Under each rotor pod of a crop-spraying drone hangs a tube with a spray nozzle. This fitting fixes the tube to the pod and feeds liquid into it. Datum: the centre of the pod's flat underside.
- Pod: two M3 threads, 16 mm either side of centre, across the arm.
- Tube: vertical on the centre, 5/8-24 UNEF outside, top end 36 mm down. A rubber washer, 14.5 x 11.5 x 4 mm, sits on the end and is squeezed to 3.4 mm.
- Hose union: M8 x 1, coming in from the body's side with its axis 26 mm down.
- A guard's foot occupies everything beyond 24 mm radius on the outboard side.
- Liquid at 3 bar: pesticides and fertiliser. Tube and nozzle weigh about 0.1 kg.
- 6,000 a year.

Chemicals, two threads at right angles and 6,000 a year suit a moulding. PA6-GF30 is stiff enough to hold a cut thread. At 3 bar the liquid pushes the tube down with only about 50 N.

A flange of 44 x 26 x 4.5 mm takes the two screws and stays inside the guard's foot. Below it a 23 mm round body reaches 49 mm down. The tube screws in from beneath until its washer meets a seat 32.6 mm below the pod, then 0.6 mm further, just over half a turn, which squeezes the washer from 4 to 3.4 mm.

A solid body would sink and trap voids. A dry 16 mm core therefore enters 18 mm from above and leaves a 3 mm floor over the wet chamber. A flat-sided boss toward the body gives the M8 union its length of thread. A side pin in the mould forms the inlet passage.

Both threads are drilled and tapped after moulding, so the mould needs no unscrewing cores.

The model, in build123d:

```python
"""Nozzle mount. The pod's underside is at z = -34; Z points up and X away from the drone's body."""

import math
from build123d import *

DRAFT = 0.6
POD_DEPTH = 34
NOZZLE_SCREWS = [(0, -16), (0, 16)]
FLANGE_T = 4.5
BOOT_D = 22
BOOT_END = -83
INLET_Z = -60
MOUNT_CORE = 18
INLET_D = 8
INLET_FACE = -15.6
ROD_D = 15.875
ROD_PITCH = 1.058
ROD_TAP_DRILL = 14.684
ROD_SEAT = -66.6
CUT = Mode.SUBTRACT
UP, DOWN = (0, 0, 1), (0, 0, -1)


def slope(length, angle=DRAFT):
    return length * math.tan(math.radians(angle))


def outline(points, plane=Plane.XY, radius=0, inset=0):
    with BuildSketch(plane) as sketch:
        clockwise = sum(a[0] * b[1] - a[1] * b[0] for a, b in zip(points, [*points[1:], points[0]])) < 0
        Polygon(*(points[::-1] if clockwise else points), align=None)
        if inset:
            offset(amount=-inset, kind=Kind.INTERSECTION)
        if radius:
            fillet(sketch.vertices(), radius)
    return sketch.sketch


def patch(x0, x1, y0, y1, plane=Plane.XY, radius=0):
    return outline([(x0, y0), (x1, y0), (x1, y1), (x0, y1)], plane, radius)


def turned(profile, mode=Mode.ADD):
    """Revolves (radius, z) points about Z."""
    revolve(outline(profile, Plane.XZ), Axis.Z, mode=mode)


def boss(d, at, along, length, taper=0, mode=Mode.ADD):
    plane = Plane(at, z_dir=along)
    add(Solid.make_cone(d / 2, d / 2 - slope(length, taper), length, plane) if taper else Solid.make_cylinder(d / 2, length, plane), mode=mode)


def core_out(points, face, depth, radius=1):
    """A drafted pocket under a face; depth runs along the face's normal."""
    shrink = slope(abs(depth), 1.2)
    loft([outline(points, face, radius), outline(points, face.offset(depth), radius - shrink, shrink)], mode=CUT)


def hole(at, along, d, depth, **more):
    return {"at": list(at), "along": list(along), "d": d, "depth": depth, **more}


def drill(holes):
    for h in holes:
        start = Vector(h["at"]) - Vector(h["along"]) * 0.5
        boss(h.get("ream", h["d"]), start, h["along"], h["depth"] + 0.5, mode=CUT)
        if "tap" in h:
            boss(h["tap"], start, h["along"], h["tap_depth"] + 0.5, mode=CUT)


NOZZLE_MOUNT_HOLES = [hole((0, 0, BOOT_END), UP, ROD_TAP_DRILL, ROD_SEAT - BOOT_END, tap=ROD_D, tap_depth=ROD_SEAT - BOOT_END - 1.7, pitch=ROD_PITCH),
                      hole((INLET_FACE, 0, INLET_Z), (1, 0, 0), INLET_D - 1, 16, tap=INLET_D, tap_depth=13, pitch=1)]


def inlet_core(mode):
    boss(5.5, (-5, 0, INLET_Z), (-1, 0, 0), 40, -DRAFT, mode)


drilled = True

top, under = -POD_DEPTH, Plane((0, 0, -POD_DEPTH), (1, 0, 0), DOWN)
with BuildPart() as mount:
    with BuildSketch(under):
        SlotOverall(44, BOOT_D + 4, rotation=90)
    extrude(amount=FLANGE_T, taper=2)
    boss(BOOT_D + 1, (0, 0, top), DOWN, top - BOOT_END, DRAFT)
    extrude(patch(-BOOT_D / 2 - 5, 0, -7, 7, under, 1.5), top - INLET_Z + 7, taper=1)
    boss(16, (0, 0, top), DOWN, MOUNT_CORE, 2, CUT)
    core_out([(-13.6, -4.5), (-9.4, -4.5), (-9.4, 4.5), (-13.6, 4.5)], under, MOUNT_CORE + 2)
    inlet_core(CUT)
    turned([(0, INLET_Z + 5), (6, INLET_Z + 5), (6.2, ROD_SEAT), (7.1, ROD_SEAT), (7.1 + slope(ROD_SEAT - BOOT_END), BOOT_END), (0, BOOT_END)], CUT)
    drill([hole((x, y, top), DOWN, 3.4, FLANGE_T) for x, y in NOZZLE_SCREWS] + NOZZLE_MOUNT_HOLES * drilled)

result = mount.part
```
